- Window on top of a drone's obstacle sensor. Infrared echoes at 940 nm come in from all sides, and the inside must not be seen.
- Datum: underside of the lid that it stands in, heights upward.
- Lid: 5.9 mm hole, top surface at 1.7 mm. Below is a pocket of 8.1 x 7.0 mm round the hole. The window is fitted from below.
- Mirror cone: fixed inside the window, point down. Its edge is part of a ball of 1.74 mm radius, with the cone's point 1.54 mm under the ball's centre. The whole cone must see over the lid.
- Receiver: 3.4 mm round lens on the same axis, its rounded top at -0.5 mm.
- A bag presses on it, and a crash may push it in or pull it out.
- Room above: 6.8 mm, as the folded drone may be 76 mm high and the datum lies 69.2 mm above the ground.
- Outdoors, dry, 0 to 40 °C. 100,000 a year.

The cone must look over a lid 1.7 mm high, and that sets the height. I put the centre of the round tip at 3.5 mm, so the cone's point is at 2.0 mm. The dome then ends at 6.3 mm, 0.5 mm below the limit.

Polycarbonate can be dyed to look black and still pass 940 nm, and it takes knocks. The mould is polished, because a rough surface would scatter the echoes. The wall is 1.0 mm, even all round the tip.

Inside, the tip is a half ball of 1.77 mm radius. The mirror's edge seats in it with 0.03 mm to spare and centres itself. Below, the bore widens to 3.7 mm, so the receiver's lens can stand in its mouth.

The outside is 5.7 mm at the lid, 0.1 mm clear all round. A flange of 6.9 mm, 1.0 mm thick, lies in the pocket under the lid. A pull from above can't draw it through the hole; against a push, only the glue round the flange holds it. The sides taper, and the part leaves a two-plate mould.

The model, in build123d:

```python
"""Dome."""

from build123d import *

THIN = 1.0
DOME_D = 5.7
DOME_TOP = 8.7
DOME_SEAT = 2.4
DOME_FLANGE = 0.6
DOME_INNER_R = DOME_D / 2 - THIN - 0.08
DOME_CENTRE_Z = DOME_TOP - THIN - DOME_INNER_R

r, centre, inner = DOME_D / 2, DOME_CENTRE_Z - DOME_SEAT, DOME_INNER_R
with BuildPart() as dome:
    with BuildSketch(Plane.XZ):
        with BuildLine():
            Polyline((inner + THIN, centre), (r, 0), (r + DOME_FLANGE, 0), (r + DOME_FLANGE, -THIN), (r - THIN, -THIN), (inner, centre))
            RadiusArc((inner, centre), (0, centre + inner), -inner)
            Line((0, centre + inner), (0, centre + inner + THIN))
            RadiusArc((0, centre + inner + THIN), (inner + THIN, centre), inner + THIN)
        make_face()
    revolve(axis=Axis.Z)

result = dome.part
```
